Pickers tell the tote places of a picking cart apart by colour, and this brown strip marks the posts at one of them. It goes on the outer ribs of a 28 mm aluminium pipe and should show at least 150 mm of colour. The rib's face lies 14 mm from the pipe's axis. Its head is 10 mm wide and 1.2 mm thick, on a 9 mm neck, and the round pipe below has a radius of 11.2 mm. The strip has to go on from outside, after the rack is built, and must not slide or come off when clothes or totes brush along it. The cart works indoors. We need 1,200 a year in brown, and as many in each of five other colours.

With 7,200 strips a year of one section in six colours, an extrusion die is soon paid for, and a change of colour costs only a change of compound. PVC is springy enough to clip on, and is simply cut to 176 mm.

Two legs reach round the rib's head. They are drawn 0.04 mm tight on each side, so the strip does not rattle. A barb on each leg catches 0.35 mm under the head, within the 0.5 mm that the neck stands back. The legs end about 1.2 mm short of the round pipe, so they do not hold the strip off the rib.

The visible face is 21 mm wide and stands only 1.2 mm proud of the rib, with sloping edges that let clothes and totes slide past.

So small a barb holds against brushing but not against a pull along the post, so a strip of double-sided tape on the rib is added. From the inner face to the barbs is 1.2 mm, just the thickness of the rib's head, so under a plain inner face the tape would keep the barbs from catching. The inner face therefore has a groove 7 mm wide and 0.3 mm deep along its middle, for soft foam tape 6 mm wide and 0.4 mm thick, which is squeezed by 0.1 mm as the barbs snap in; 0.9 mm of PVC remains over it.

CAD program (CadQuery, mm):

```python
"""Brown post trim."""

import cadquery as cq

PIPE = 28
RIB_W = 10
RIB_LAND = 1.2
CLAW_R = 11.3
TRIM_BARB = 0.35
TRIM_GRIP = 0.04
TRIM_W = 21
TRIM_T = 1.2
GROOVE_W, GROOVE_DEPTH = 7, 0.3  # room for foam tape 6 x 0.4 on the rib
POST_TRIM_L = 176


def symmetric(side):
    """A closed outline from its half above the x axis."""
    return [*[(x, -y) for x, y in reversed(side)], *side]


def clip_legs(barb, grip=0):
    """One of the two legs by which a plastic profile clips on a rib, from the rib's top round its barb to the outside."""
    top, half = PIPE / 2, RIB_W / 2
    return [(top, half - grip), (top - RIB_LAND, half - grip), (top - RIB_LAND, half - barb), (top - RIB_LAND - 0.3, half - barb), (CLAW_R, half + 0.1), (CLAW_R, half + 1), (top - 0.2, half + 1.2)]


def trim_section():
    top = PIPE / 2 + TRIM_T
    groove = [(PIPE / 2 + GROOVE_DEPTH, GROOVE_W / 2), (PIPE / 2, GROOVE_W / 2)]
    outline = symmetric([*groove, *clip_legs(TRIM_BARB, TRIM_GRIP), (top - 3.3, TRIM_W / 2 - 0.6), (top - 2.2, TRIM_W / 2), (top, RIB_W / 2 + 0.5)])
    return cq.Workplane("XY").polyline(outline).close()


section = trim_section()
length = POST_TRIM_L

result = section.extrude(length)
```
